In a flooded underwater thruster, one part joins shaft, magnet bell and propeller and runs against the upper bearing at 6,000 rpm, with up to 0.118 N m and 13 N of thrust either way. On the shaft's axis, the bush's flange, 9.5 mm across, ends at z = 10.25 and needs 0.15 mm of play; the stator's windings reach z = 9.7 beyond a radius of 6 mm; the steel bell is 25.6 mm inside, 28 mm outside and ends at z = 14; the propeller seats at z = 17 with two M2.5 screws 9.7 mm off the axis and two water holes at 8.5 mm, a quarter turn on. The shaft is 4.03 mm where it is pressed in, with a 6.5 mm head at z = 17. Cooling water must get through, fresh or salt, and the yearly need is 12,000.

Bell, shaft and thrust face must run true to each other, so this is a turned part: spigot, thrust face and bore are cut in one chucking. Aluminium 6061-T6, hard anodised, is light on the rotor and gives the bush a hard face to run on.

- The thrust face is a boss of 9 mm diameter at z = 10.4. 13 N on its 51 mm² is 0.25 MPa. Outside the boss the disc steps back to z = 11, clear of the windings.
- A 25.56 mm spigot, 3 mm long, is bonded into the bell. Torque loads the glue by only about 0.04 MPa.
- The 4 mm bore grips the shaft by 0.03 mm, and the shaft's head backs it up when the propeller pulls away.
- The disc is 6 mm thick at the two M2.5 threads.
- Two 5 mm holes let water through the motor.

The holes are drilled and tapped in a jig.

CAD program (build123d, mm):

```python
"""Rotor base."""

from build123d import *

TUBE_END = 9.5
BUSH_T = 0.75
BELL_R = 14
BELL_BORE = 25.6
END_FLOAT = 0.15
BASE_Z, BASE_STEP, BASE_TOP = 11, 14, 17
SHAFT_D = 4
PROP_SCREW_R = 9.7
FLUSH_R = 8.5
FLUSH_D = 5
BREAK = 0.4


def turned(*outline):
    """A solid of revolution about z through (radius, z) corners."""
    with BuildPart() as part:
        with BuildSketch(Plane.XZ):
            Polygon(*outline, align=None)
        revolve(axis=Axis.Z)
    return part.part


def rotor_base_outline():
    """From the thrust face to the propeller's seat."""
    thrust, spigot = TUBE_END + BUSH_T + END_FLOAT, BELL_BORE / 2 - 0.02
    return [(4.5, thrust), (4.5, BASE_Z), (spigot - 0.3, BASE_Z), (spigot, BASE_Z + 0.3), (spigot, BASE_STEP), (BELL_R, BASE_STEP), (BELL_R, BASE_TOP - BREAK), (BELL_R - BREAK, BASE_TOP)]


outline = rotor_base_outline()
with BuildPart() as base:
    add(turned((0, outline[0][1]), *outline, (0, BASE_TOP)))
    Hole(SHAFT_D / 2, 40)
    with PolarLocations(PROP_SCREW_R, 2):
        Hole(2.5 / 2, 40)
    with PolarLocations(FLUSH_R, 2, 90):
        Hole(FLUSH_D / 2, 40)

result = base.part
```
